Wanted: a clip that holds one front corner of a cabinet shelf, moved by hand without tools. Ten per cabinet, 2000 a year.

Datum: the face of a slotted strip, 1 mm sheet, x toward the shelf.

- Slots are 14 high and 2.5 wide, every 25.4 mm. Behind the face 29 mm is free.
- The shelf's end flange hangs down at x 16 to 17. It has a notch, 13 wide and 2 deep, centred 4.5 mm to one side of the slots. The shelf's top is 18 mm above the notch's roof.
- The shelf must not shift sideways by more than about 2 mm.
- Load: 350 N down on the flange. With goods heaped at the back, the corner lifts with 55 N and must be held.
- To free the shelf, the user lifts it 2.5 mm and pushes it 27 mm back; the shelf's front edge is 25 mm ahead of the slots.

Cut from 2 mm 304 stainless, the clip stands edge-on to the load, so a flat plate is stiff enough. Only the seat is bent.

Two hooks, 50.8 mm apart, pass through the slots and drop behind the face. A rounded foot 52 mm below the seat bears on the strip. The load's tilt, 350 x 16.5 N·mm over the 62 mm from upper hook to foot, pulls with 93 N. The hooks' sloping tops keep them in if the clip is lifted.

The seat is a strip folded over to 11 mm wide, so the 13 mm notch drops over it. Near the strip an ear widens it beyond the notch. The ear ends at x 14, which leaves the flange 2 mm of sideways play.

Above, a jaw reaches to x 24 and overlaps the shelf by 8 mm. Its underside is 3 mm above the shelf's top, enough for the 2.5 mm lift. Being only 2 mm thick, it is cleared by the push back.

Laser, one bend, then tumbling to round the edges for hands.

CAD program (CadQuery, mm):

```python
"""Front clip. Its jaw holds the shelf down when the load is at the back."""

from math import atan2, cos, sin
import cadquery as cq

WIDTH = 1050
SHEET = 1
STIFF = 2
WALL_X = WIDTH / 2 - SHEET
SHELF_W = 956
SHELF_H = 20
HAT_D = 30
SLOT_PITCH = 25.4
CLIP_W, CLIP_H, CLIP_FOOT = 28, 52, 5
CLIP_NECK, CLIP_SEAT, CLIP_EAR, JAW = 8, 10, 4, (24, 7)
HOOK = 15
SHELF_PLAY = 2
CLIP_STOP = WALL_X - HAT_D - SHELF_W / 2 - SHELF_PLAY
CLIP_TOP = SHELF_H + 1


def make_shelf_clip():
    """Two hooks drop behind the upright's face (x = 0); their sloping tops keep them in if the clip is lifted. The shelf lies on the seat (y = 0)."""
    root = CLIP_NECK + STIFF
    slope = atan2(CLIP_H - 11, CLIP_W - CLIP_FOOT)
    clip = (
        cq.Workplane("XY")
        .moveTo(0, CLIP_TOP)
        .lineTo(0, -CLIP_H)
        .threePointArc(
            (CLIP_FOOT, -CLIP_H - CLIP_FOOT),
            (CLIP_FOOT + CLIP_FOOT * cos(slope), -CLIP_H + CLIP_FOOT * sin(slope)),
        )
        .lineTo(CLIP_W, -11)
        .lineTo(CLIP_W, -8)
        .lineTo(CLIP_NECK, -8)
        .lineTo(CLIP_NECK, CLIP_TOP)
        .close()
        .extrude(STIFF / 2, both=True)
    )
    hook = (
        cq.Workplane("XY")
        .polyline([(0, 0), (0, 5.5), (-6, 9), (-6, -4), (-2, -4), (-1.3, -2), (-1.3, 0)])
        .close()
        .extrude(STIFF / 2, both=True)
    )
    for y in (-HOOK - SLOT_PITCH, -HOOK + SLOT_PITCH):
        clip = clip.union(hook.translate((0, y, 0)))

    # the seat, bent up from the plate
    seat = (
        cq.Workplane("YZ", origin=(root, 0, 0))
        .moveTo(-8, -STIFF / 2)
        .lineTo(-2 * STIFF, -STIFF / 2)
        .tangentArcPoint((0, 1.5 * STIFF), relative=False)
        .lineTo(0, CLIP_SEAT)
        .lineTo(-STIFF, CLIP_SEAT)
        .lineTo(-STIFF, 1.5 * STIFF)
        .tangentArcPoint((-2 * STIFF, STIFF / 2), relative=False)
        .lineTo(-8, STIFF / 2)
        .close()
        .extrude(CLIP_W - root)
    )
    # stops the shelf sideways
    ear = (
        cq.Workplane("XZ")
        .moveTo(root, CLIP_SEAT)
        .rect(CLIP_STOP - root, CLIP_EAR, centered=False)
        .extrude(STIFF)
    )
    return clip.union(seat).union(ear)


jaw = (
    cq.Workplane("XY")
    .moveTo(0, CLIP_TOP)
    .rect(*JAW, centered=False)
    .extrude(STIFF / 2, both=True)
    .edges("|Z and >X")
    .fillet(3)
)

result = make_shelf_clip().union(jaw)
```
